- Job: the lower half of the clamp that holds a drone's arm tube between two body plates.
- Datum: the tube's axis, at the clamp's middle; x runs along the tube, y across.
- Tube: 30 mm outside. The upper clamp half meets this one at axis level.
- Bottom plate: its inner face lies 20 mm below the axis. M3 screws come up through it at x ±18, y ±20, and reach 7 mm in.
- M3 bolts from the top plate come down at the same four points and reach 7 mm below the axis.
- Two more M3 screws, at x 0, y ±20, squeeze the halves together and reach 10 mm below the axis.
- A 3 mm peg rises through the plate at x 0, y 0 into the tube, and sets its position and angle.
- Load: 100 N up or down at the arm's end, 676 mm from the datum.
- Outdoors, with spray drift. 900 a year.

The arm puts 100 N x 0.676 m = 68 N m into this clamp. If the corner screws alone carry it, in two rows 36 mm apart, the pulled row takes 1.9 kN, or about 940 N a screw.

The section is constant along the tube, so I extrude it in 6063, saw it to 46 mm and drill it. At 900 a year that saves milling an arch each time. The arch is 2 mm thick and runs between two columns, 7 mm wide, that stand on the plate and leave 2 mm of metal each side of an M3 thread.

The corner holes go right through and are tapped 8.5 mm from both ends. The saddle can then be screwed down first and take the top plate's bolts later; the screw tips stay about 6 mm apart. The middle pair is tapped 11 mm deep from the split. The face stops 0.3 mm short of the axis, so the screws grip the tube before the halves touch. A 3.1 mm hole takes the peg.

The model, in build123d:

```python
"""Root saddle, drawn upside down: z points down from the tube's axis. Its corner holes are tapped from both ends: it is screwed to the bottom plate first, and the top plate is screwed to it."""

from build123d import *

TUBE_D = 30
M3 = 3
M3_CORE = 2.5
BODY_GAP = 40
CLAMP_L = 46
CLAMP_W = 47
CLAMP_PITCH = 18
CLAMP_BOLT_Y = 20
CLAMP_TAP = 11
CLAMP_CORNER_TAP = 8.5  # from each end of the saddle's corner holes
CLAMP_WALL, CLAMP_POST, CLAMP_ROOT, SPLIT = 2, 7, 1.5, 0.3  # SPLIT: half the gap that the bolts draw on
PEG_HOLE = 3.1
LOW = (Align.CENTER, Align.CENTER, Align.MIN)
SIDES = (1, -1)
CLAMP_THROUGH = [(i * CLAMP_PITCH, s * CLAMP_BOLT_Y) for i in SIDES for s in SIDES]
CLAMP_PINCH = [(0, s * CLAMP_BOLT_Y) for s in SIDES]


def clamp_section():
    """An arch over the tube between two bolt columns."""
    with BuildSketch() as section:
        Circle(TUBE_D / 2 + CLAMP_WALL)
        with Locations(*((s * (CLAMP_W - CLAMP_POST) / 2, 0) for s in SIDES)):
            Rectangle(CLAMP_POST, BODY_GAP)
        fillet([v for v in section.vertices() if 1 < v.Y < TUBE_D / 2], CLAMP_ROOT)
        Circle(TUBE_D / 2, mode=Mode.SUBTRACT)
        with Locations((0, SPLIT)):
            Rectangle(2 * CLAMP_W, BODY_GAP, align=(Align.CENTER, Align.MIN), mode=Mode.INTERSECT)
    return section.sketch


def root_half():
    with BuildPart() as part:
        with BuildSketch(Plane.YZ):
            add(clamp_section())
        extrude(amount=CLAMP_L / 2, both=True)
    return part.part


with BuildPart() as part:
    add(root_half())
    with Locations(*CLAMP_THROUGH, *CLAMP_PINCH):
        Hole(M3_CORE / 2)
    with Locations(*((x, y, SPLIT) for x, y in CLAMP_PINCH)):
        Cylinder(M3 / 2, CLAMP_TAP, align=LOW, mode=Mode.SUBTRACT)
    with Locations(*((x, y, z) for x, y in CLAMP_THROUGH for z in (SPLIT, BODY_GAP / 2 - CLAMP_CORNER_TAP))):
        Cylinder(M3 / 2, CLAMP_CORNER_TAP, align=LOW, mode=Mode.SUBTRACT)
    Hole(PEG_HOLE / 2)

result = part.part
```
